Needed: the large gear of a spur stage that drives the hollow reducer in a robot's shoulder.
- Mating pinion: 19 teeth, module 2.5, 20° pressure angle, centre distance 160 mm.
- It sits on the reducer's input hub: 150 mm outside, eight M6 threads on a 132 mm circle. The hub's face stands 4.5 mm proud of the reducer's case.
- A cable tube of 110 mm passes through the middle and turns at another speed.
- The oil-filled gear room is 362 mm across and reaches 30 mm beyond the hub's face.
- Torque on this gear: 160 Nm rated, 413 Nm peak, in both directions; up to 525 rpm.
- Play in the mesh shows at the tool, so the gear must run true.
- 450 a year.

The centre distance fixes the count: 2 × 160 / 2.5 − 19 = 109 teeth. I turn a ring of 16MnCr5, hob it and case harden it, because the flanks take reversing load for years. Pilot and seating face are ground after hardening, so the teeth run true to the hub.

The gear centres on the outside of the hub. A rim from 150 to 170 mm reaches 3 mm over it and stays 1.5 mm clear of the case. That leaves the inside free for a 114 mm bore, 2 mm clear of the cable tube all round.

The body is a plain disc 22 mm wide. Eight M6 screws with sunk heads clamp it: at 14 kN each and a friction of 0.1 they hold 8 × 14 × 0.1 × 66 = 739 Nm, above the 413 Nm peak, so no key is needed.

CAD program (CadQuery, mm):

```python
"""Shoulder centre gear."""

from math import acos, cos, degrees, pi, radians, sin, tan
import cadquery as cq

INPUT_D = 150
HOLLOW = 114
MAIN_MODULE = 2.5
GEAR_WIDE = 22
TEETH = 109
BACKLASH = 0.1


def polar(radius, angle):
    return (radius * cos(radians(angle)), radius * sin(radians(angle)))


def half_gap(module, teeth, backlash, radius):
    """Half the angle between two involute teeth of 20 degrees, at a radius."""
    pitch_r, angle = module * teeth / 2, radians(20)
    pressure = acos(pitch_r * cos(angle) / radius)
    return degrees((pi * module / 2 + backlash) / (2 * pitch_r) - tan(angle) + angle + tan(pressure) - pressure)


def tooth_gap(module, teeth, backlash):
    """The room between two teeth, on the x axis."""
    pitch_r = module * teeth / 2
    root_r, tip_r = pitch_r - 1.25 * module, pitch_r + 1.2 * module
    root, middle, tip = [polar(r, half_gap(module, teeth, backlash, r)) for r in (root_r, pitch_r, tip_r)]
    return (
        cq.Workplane("XY")
        .moveTo(*root)
        .threePointArc(middle, tip)
        .lineTo(tip[0], -tip[1])
        .threePointArc((middle[0], -middle[1]), (root[0], -root[1]))
        .close()
    )


hollow_r, input_r = HOLLOW / 2, INPUT_D / 2
tip_r = MAIN_MODULE * (TEETH + 2) / 2

gear = (
    cq.Workplane("XZ")
    .polyline([
        (hollow_r, 0),
        (input_r, 0),
        (input_r, -2.5),
        (input_r + 0.5, -3),
        (84.5, -3),
        (85, -2.5),
        (85, 0),
        (tip_r - 1, 0),
        (tip_r, 1),
        (tip_r, GEAR_WIDE - 1),
        (tip_r - 1, GEAR_WIDE),
        (hollow_r + 1, GEAR_WIDE),
        (hollow_r, GEAR_WIDE - 1),
    ])
    .close()
    .revolve(360, (0, 0, 0), (0, 1, 0))
)

# gear screws
gear = (
    gear.faces(">Z")
    .workplane(origin=(0, 0, GEAR_WIDE))
    .polarArray(132 / 2, 0, 360, 8)
    .cboreHole(6.6, 11, 7)
)

# a tooth stands on the x axis
gap = tooth_gap(MAIN_MODULE, TEETH, BACKLASH).extrude(GEAR_WIDE).val()
gaps = (
    cq.Workplane("XY")
    .polarArray(0, 180 / TEETH, 360, TEETH)
    .eachpoint(lambda loc: gap.moved(loc))
)

result = gear.cut(gaps)
```
